- Job: the fixed magnetic core of a small two-phase stepper motor; it is also the middle of the motor's body.
- Body: 28 mm square. Datum: motor axis and the core's rear end.
- Rotor: 15.92 mm across, 50 teeth, grooves 0.56 mm wide. It lies from 1.8 to 34.2 mm. Each switch of phase must turn it 1.8°.
- End caps: each centres in the bore with a lip of 15.995 mm that reaches 1.4 mm in.
- Four M2.5 tie screws pass through on a 23 mm square.
- Eight coils, each 40 turns of wire 0.41 mm over its enamel, laid by a needle 0.8 mm wide. Winding space may be half full at most, after 0.1 mm of insulation on its walls.
- Torque: 0.13 N m. Winding up to 130 °C.
- 20,000 a year.

The flux reverses with every few steps, so the core is a stack of thin sheets: 105 stampings of 0.35 mm electrical steel, interlocked in the die, 36.75 mm long. That covers the rotor and both lips with clearance.

Eight poles stand 45° apart, or 6.25 rotor teeth, so the next phase always lies a quarter tooth, 1.8°, away. Each pole has five teeth at the rotor's 7.2° pitch. They are about 0.44 mm wide, more than the sheet's thickness, which stamping needs.

The bore is 16 mm, honed after winding, and leaves 0.04 mm of air a side. Poles are 2.2 mm wide. Their flux splits both ways, so the 1.75 mm of steel behind the slots is ample.

Eighty wires take 10.6 mm² of about 21.5 mm² in a coated slot, or 49%. The 1.8 mm slot mouths let the needle through.

The model, in FreeCAD:

```python
"""Stator."""

import math

import FreeCAD as App
import Part
from FreeCAD import Vector

FRAME = 28
STATOR_R = 3
STACK_L = 36.75
BOLTS = 23
BOLT_HOLE = 2.7
POLES, POLE_TEETH, ROTOR_TEETH = 8, 5, 50
BORE = 16
POLE_W, SHOE, YOKE, SLOT_MOUTH = 2.2, 8.95, 12.25, 1.8
GROOVE_W, GROOVE_DEEP = 0.56, 0.38
POLE_ANGLE, TOOTH_ANGLE = 360 / POLES, 360 / ROTOR_TEETH
POST_R = 12.4
Z = Vector(0, 0, 1)


def polar(shape, start=0):
    """Copies of a shape around the axis, one per pole."""
    return [shape.rotated(Vector(), Z, start + i * POLE_ANGLE) for i in range(POLES)]


def strip(inner, outer, width):
    """A radial bar along +x, as long as the stack."""
    return Part.makeBox(outer - inner, width, STACK_L, Vector(inner, -width / 2, 0))


def octagon(apothem):
    radius = apothem / math.cos(math.pi / POLES)
    angles = [math.radians((i + 0.5) * POLE_ANGLE) for i in range(POLES)]
    points = [Vector(radius * math.cos(a), radius * math.sin(a), 0) for a in angles]
    return Part.Face(Part.makePolygon(points + points[:1])).extrude(Z * STACK_L)


def slot_centres(width, reach=POST_R):
    """A strip along the middle of each slot, from the bore outward."""
    return polar(strip(BORE / 2 - 1, reach, width), POLE_ANGLE / 2)


def slots():
    """The eight winding slots with their mouths."""
    windings = octagon(YOKE).cut(Part.makeCylinder(SHOE, STACK_L))
    windings = windings.cut(polar(strip(BORE / 2, FRAME / 2, POLE_W)))
    return windings.multiFuse(slot_centres(SLOT_MOUTH)).removeSplitter()


def groove():
    """A round-bottomed groove in the bore, on +x."""
    inner, outer = BORE / 2 - GROOVE_DEEP, BORE / 2 + GROOVE_DEEP
    r = GROOVE_W / 2
    a, b = Vector(inner, -r, 0), Vector(outer - r, -r, 0)
    c, d = Vector(outer - r, r, 0), Vector(inner, r, 0)
    wire = Part.Wire([
        Part.LineSegment(a, b).toShape(),
        Part.Arc(b, Vector(outer, 0, 0), c).toShape(),
        Part.LineSegment(c, d).toShape(),
        Part.LineSegment(d, a).toShape(),
    ])
    return Part.Face(wire).extrude(Z * STACK_L)


stock = 0

teeth = [(i - (POLE_TEETH - 2) / 2) * TOOTH_ANGLE for i in range(POLE_TEETH - 1)]

stator = Part.makeBox(FRAME, FRAME, STACK_L, Vector(-FRAME / 2, -FRAME / 2, 0))
corners = [e for e in stator.Edges if e.BoundBox.ZLength > STACK_L / 2]
stator = stator.makeFillet(STATOR_R, corners)

# the bore's seam lies in a slot mouth, so that it splits no tooth
bore = Part.makeCylinder(BORE / 2 - stock, STACK_L).rotated(Vector(), Z, POLE_ANGLE / 2)
stator = stator.cut(bore)
stator = stator.cut(slots())

grooves = []
for angle in teeth:  # grooves between the pole teeth, at the rotor's pitch
    grooves += polar(groove(), angle)
stator = stator.cut(grooves)

bolt_holes = [
    Part.makeCylinder(BOLT_HOLE / 2, STACK_L, Vector(x, y, 0))
    for x in (-BOLTS / 2, BOLTS / 2)
    for y in (-BOLTS / 2, BOLTS / 2)
]
stator = stator.cut(bolt_holes)

result = stator
Part.show(result)
```
